Hollow motor shaft for a robot joint, 3,030 rpm, 15,000 a year. Peak torque is 1.9 Nm; a brake stop brings 2.3 Nm. Axial forces reach 200 N. A fixed-length tube of Ø19 mm passes through it, turning slowly, and must not touch.

Along the axis, from the front bearing's front face:

- 0 to 7 mm: ball bearing, bore 25
- 8 to 19.5: gear cam, bore 26.5, pressed on
- 29.5 to 34.5: lip seal for Ø28
- 42 to 65: magnet rotor, bore 30, bonded on
- 72.5 to 79.5: ball bearing, bore 25
- 79.5 to 84: brake collar, bore 25, pressed on
- 84.5 to 86.5: brake star, bore 25.2, which must be free to slip round on the shaft
- 87 to 88: brake washer, bore 25, which must turn with the shaft but slide along it
- 90.8 to 92: circlip DIN 471 for 25, holding a 190 N spring
- 92 to 93.7: encoder cup, which needs clocking

Cam and rotor go on from the front, everything after the rotor from the rear.

The order of fitting sets the shape. Diameters grow from the front, 25, 26.5, 28 and 29.9 mm, up to a collar of Ø33 mm that stops the rotor. Behind it the shaft falls to 27.5 mm, where the rear bearing abuts, and then to 25 mm.

The front bearing needs a shoulder of Ø27 mm, and the shaft can't have one there, since the cam's bore of 26.5 mm must pass over it. The cam's seat alone is too low a stop: less its 0.3 mm chamfer, its step is flat only up to Ø25.9 mm, and the bearing's own chamfer leaves under 0.2 mm of that to take the 200 N. So the seat starts at 8 mm, and a loose steel ring of bore 25.1, outside 28 and thickness 1 mm fills the gap between bearing and cam. The edges of its bore are broken by 0.2 mm, to clear the corner of the ground seat. The ring is a piece of its own, which the joint's designer is asked to add; it goes on after the cam and before the bearing.

The bore is 20.5 mm and clears the tube by 0.75 mm. The thinnest wall, at the two flats of the rear end, is 1.45 mm. There 2.3 Nm gives only about 2 MPa, so a thin wall is fine.

The seal's lip rubs at π × 0.028 × 50.5 = 4.4 m/s, which would groove soft steel. So the shaft is turned from 42CrMo4, hardened, and ground on the bearing, cam and seal seats. The rotor's seat stays as turned, 0.1 mm under size, for glue.

Two flats, 23.4 mm apart, run over the last 7.2 mm. They drive the brake washer and clock the encoder cup, with no key or pin.

The model, in build123d:

```python
"""Large motor shaft. Two flats at its rear end drive the pressure washer and clock the motor encoder ring.
z = 0 lies 62.5 mm behind the front bearing's front face, and z grows towards the rear."""

from math import radians, tan
from types import SimpleNamespace
from build123d import *

UPPER_ARM_SIDE = 138
HUB_PRESS = 0.03
BEARING_PRESS = 0.012
GLUE_PLAY = 0.1
LEAD_IN = 0.4
FLANK = 30
KEY_DOWEL = (2, 8)
KEY_SKIN = 0.6


def coupling_size(**sizes):
    """z = 0 is the middle of the band; the toothed piece lies above it, the one with hollows below."""
    c = SimpleNamespace(**sizes)
    c.shoulder = c.band_w / 2
    c.root = c.ridge_w / 2 + (c.ridge_r - c.neck_r) * tan(radians(c.wedge))
    c.floor = c.mate + 0.5
    c.key_r = c.neck_r - KEY_SKIN - KEY_DOWEL[0] / 2
    c.tooth_tip = c.mate - c.tooth_h
    c.hollow_half = c.hollow_h / tan(radians(FLANK))
    c.clamp_r = c.r - c.band_t
    return c


LARGE_COUPLING = coupling_size(r=58, band_w=12, band_t=2, bore_r=40, neck_r=43.5, ridge_r=46, ridge_w=5, wedge=30, mate=1,
                               tooth_h=1.8, hollow_h=2.4, key_proud=4, screw=(4, 16), screw_r=51, screw_seat=7, gap=2.5)
SLIDE_RING_T = 1
SLIDE_GAP = 0.1
PILOT_H = 2.5
STOP_RING_T = 1  # loose steel ring between front bearing and cam: the bearing's shoulder, higher than the cam's seat
REGISTER_H, REGISTER_WALL = 2, 2  # the rim of the output bearing's inner ring that centres the circular spline
SEAL_PLATE_T = 2.5
SPRING_GAP = 1
COLLAR_T = 1.5
LINING_T = 0.5
CLUTCH_SPRING_H = 1.8
CARRIER_T = 1.7
SHIM_T = 1  # seat of the clutch spring; packed to between 0.7 and 1.3 after running in, which sets the slip torque by 12% either way
RUNNING_GAP = 0.5
PIN_LENGTH = 8.5
PIN_CLEAR = 0.5
RING_H = 1.2
RING_HUB_PROUD = 0.8
READER_T = 0.9
READER_GAP = 0.5
TUBE_PILOT_STEP = 0.1
BOARD_T = 1.6
BRIDGE_T = 2


def joint_size(**sizes):
    """Stacks a joint's parts along its axis, from the output to the drive board."""
    j = SimpleNamespace(**sizes)
    c = j.coupling
    j.r = c.r
    j.journal_r, j.bearing_r, j.bearing_w, j.race_split = j.bearing[0] / 2, j.bearing[1] / 2, *j.bearing[2:]
    j.mouth_z = -j.out + c.shoulder + SLIDE_GAP + SLIDE_RING_T
    j.floor_z = -j.out + c.floor
    j.pilot_r, j.pilot_z = j.pitch_r + 0.5, j.spline_z + PILOT_H
    j.front_bearing_z = j.pilot_z - j.bearing_w
    j.cross_z = j.spline_z + j.spline_w
    j.register_r, j.register_z = j.race_r - REGISTER_WALL, j.cross_z - REGISTER_H
    j.cam_top = j.cross_z + 4
    j.brim_z = j.cross_z + j.cross_w
    j.seat_z = j.brim_z + j.brim_t
    j.web_z = j.seat_z + j.web_t
    j.seal_z = j.seat_z + 1 - j.seal[2]
    j.stack_z = j.seat_z + SEAL_PLATE_T + 1 + j.end_turn
    j.stack_top = j.stack_z + j.stack
    j.plate_z = j.stack_top + j.end_turn + 2.5
    j.plate_top = j.plate_z + j.plate_t
    j.bearing_top = j.plate_z + j.bearing_w
    j.hub_top = j.bearing_top + SPRING_GAP + 1.5
    j.collar_top = j.hub_top + RUNNING_GAP + COLLAR_T
    j.star_z = j.collar_top + LINING_T
    j.star_top = j.star_z + j.star_t
    j.pin_z = j.star_z - PIN_CLEAR - PIN_LENGTH
    j.pin_boss_top = j.star_z - PIN_CLEAR
    j.washer_z = j.star_top + LINING_T
    j.shim_z = j.washer_z + j.washer_t + CLUTCH_SPRING_H
    j.clip_z = j.shim_z + SHIM_T
    j.carrier_z = j.clip_z + j.clip_t
    j.shaft_top = j.carrier_z + CARRIER_T
    j.ring_seat_z = j.shaft_top + RUNNING_GAP
    j.ring_z = j.ring_seat_z + RING_HUB_PROUD
    j.ring_top = j.ring_z + RING_H
    j.tube_r = j.tube_bearing[0] / 2
    j.tube_pilot_r = j.stem_r + TUBE_PILOT_STEP
    j.tube_front_z = j.floor_z - j.tube_flange_t
    j.bridge_hub_r = j.tube_bearing[1] / 2 + BRIDGE_T
    j.board_z = j.ring_top + READER_GAP + READER_T
    j.board_top = j.board_z + BOARD_T
    j.cap_angles = [180 / j.count + k * 360 / j.count for k in range(j.count)]
    j.plate_angles = [a - 90 / j.count for a in j.cap_angles]
    return j


LARGE = joint_size(
    name="Large", coupling=LARGE_COUPLING, out=70, blend=3.5, flank_blend=26, rim_z=35.5, rim_slope=22,
    # cap sections above the bead: radius, height at the back, height on the port side
    cap_rows=[(57.2, 28, 62), (56, 41, 64.5), (53.5, 50, 66.5), (49, 55.5, 68), (43, 58.5, 68.5)],
    cap_wall=2.4, count=4, cap_screw_r=50, cap_screws=((3, 16), (3, 35)), cap_seats=(59.5, 49), label=None,
    wall=4, gear_r=55, web_t=15, sleeve_r=45, boss_r=4.5, seal_plate_r=45, step_r=39.5,
    gear="size 25", pitch_r=32, spline_r=42.5, spline_z=-58, spline_w=11, cross_w=15, race_r=43, brim_t=3,
    gear_bolts=12, flange_bolts=16, gear_screw=(4, 28), gear_screw_r=51, flange_screw=(4, 25), flange_screw_r=35.8, flange_seat=-64,
    stator_r=41, rotor_r=26, stack=23, end_turn=5, lead_r=34, lead_w=9,
    # bearings: bore, outside, width, and the radius at which their rings part
    bearing=(25, 37, 7, 14.5), bearing_name="6805", seal=(28, 38, 5), output_seal_w=6,
    shaft_bore_r=10.25, cam_seat_r=13.25, rotor_seat_r=15, clip_r=11.95, clip_t=1.2, flat_r=11.7,
    tube_bearing=(17, 23, 4, 9.8), tube_bearing_name="6703", stem_r=9.5, tube_bore_r=7,
    tube_flange_r=15.5, tube_flange_t=2, tube_screw=(2.5, 6), tube_screw_r=12.5,
    plate_r=44, plate_t=3, plate_screw=(3, 8), plate_screw_r=45.5, post_r=36, post_d=7, board_screw=(3, 6), bridge_screw=(3, 12),
    star_r=25, star_root=20, star_t=2, pin_r=27, pin_angle=180, rib=(90, 32, 5, 28),
    output_ring_r=16.5, motor_ring_r=22, board_r=44, reader_r=(14, 19.5), reader_angles=(270, 0),
    plugs={"axis": (0, -34, 90), "port": (35, -13, 0), "axis pair": (11, -31, 0), "port pair": (33, 16.5, 0),
           "motor": (0, 38, 0), "brake": (-30, -16, 0)},
    axis_tie=(21.5, 260), port_tie_x=46,
    # The star slips at 2.06 Nm, and each joint is shimmed to between 1.8 and 2.3. Without the gear's friction that holds 182 Nm or more,
    # 1.58 times the 115 that the level arm asks with 5 kg at 100 from the tool face. With it, a stop gives 272 at most; the gear bears 284.
    lining_r=18, washer_t=1, clutch_spring=(0.53, 2.5, 190),  # strip, deflection, newtons
    preload=(0.6, 0.5, 200),  # the same; the cam thrusts with 120 N
    # The gear's friction takes 0.4 Nm: 9.9 A give 120 Nm and 11.8 A give 150. At 180 degrees a second the back EMF is 41.4 V
    # (line to line, peak), and the peak torque needs 44.6 V.
    rated=120, peak=150, motor="1.6 Nm, 0.16 Nm/A rms, 0.08 Ohm and 0.12 mH a phase", motor_amps=9.9,
    grams=dict(stator=650, rotor=240, flexspline=120, spline=180, cam=155, inner=290, outer=400, preload=1.4, clutch=3.8,
               bearing=22, tube_bearing=4, lining=0.5, shim=4.1, motor_ring=22, output_ring=5),
)
LARGE.port = UPPER_ARM_SIDE - LARGE.out
UP = (Align.CENTER, Align.CENTER, Align.MIN)


def section(*corners):
    """Half section for a revolve. A corner is (r, z), (r, z, chamfer) or (r, z, 0, fillet)."""
    with BuildSketch(Plane.XZ) as sketch:
        with BuildLine():
            Polyline(*[c[:2] for c in corners], close=True)
        make_face()
        for r, z, *edge in corners:
            if edge:
                corner = sketch.vertices().sort_by_distance((r, z, 0))[0]
                if edge[0]:
                    chamfer(corner, edge[0])
                else:
                    fillet(corner, edge[1])
    return sketch.sketch


def motor_shaft_section(j, stock=0):
    """stock: what is left on the faces that are ground."""
    journal, cam, seal = j.journal_r + BEARING_PRESS / 2 + stock, j.cam_seat_r + HUB_PRESS / 2 + stock, j.seal[0] / 2 + stock
    rotor, collar, abutment = j.rotor_seat_r - GLUE_PLAY / 2, j.rotor_seat_r + 1.5, j.journal_r + 1.25
    groove_top, cam_z = j.clip_z + j.clip_t, j.pilot_z + STOP_RING_T
    return section((j.shaft_bore_r, j.front_bearing_z), (journal, j.front_bearing_z, LEAD_IN + stock), (journal, cam_z),
                   (cam, cam_z, 0.3 + stock), (cam, j.cam_top), (seal, j.cam_top, 0.3 + stock), (seal, j.stack_z - 1),
                   (rotor, j.stack_z - 1, LEAD_IN), (rotor, j.stack_top), (collar, j.stack_top), (collar, j.stack_top + 2, LEAD_IN),
                   (abutment, j.stack_top + 2), (abutment, j.plate_z), (journal, j.plate_z), (journal, j.clip_z - 0.1),
                   (j.clip_r, j.clip_z - 0.1), (j.clip_r, groove_top), (journal, groove_top),  # DIN 471 groove
                   (journal, j.shaft_top, LEAD_IN + stock), (j.shaft_bore_r, j.shaft_top))


L = LARGE
j = L

with BuildPart() as shaft:
    revolve(motor_shaft_section(j), Axis.Z)
    with Locations((0, 0, j.star_top)), PolarLocations(j.flat_r + 1, 2):
        Box(2, 2 * j.journal_r, j.shaft_top - j.star_top, align=UP, mode=Mode.SUBTRACT)

result = shaft.part
```
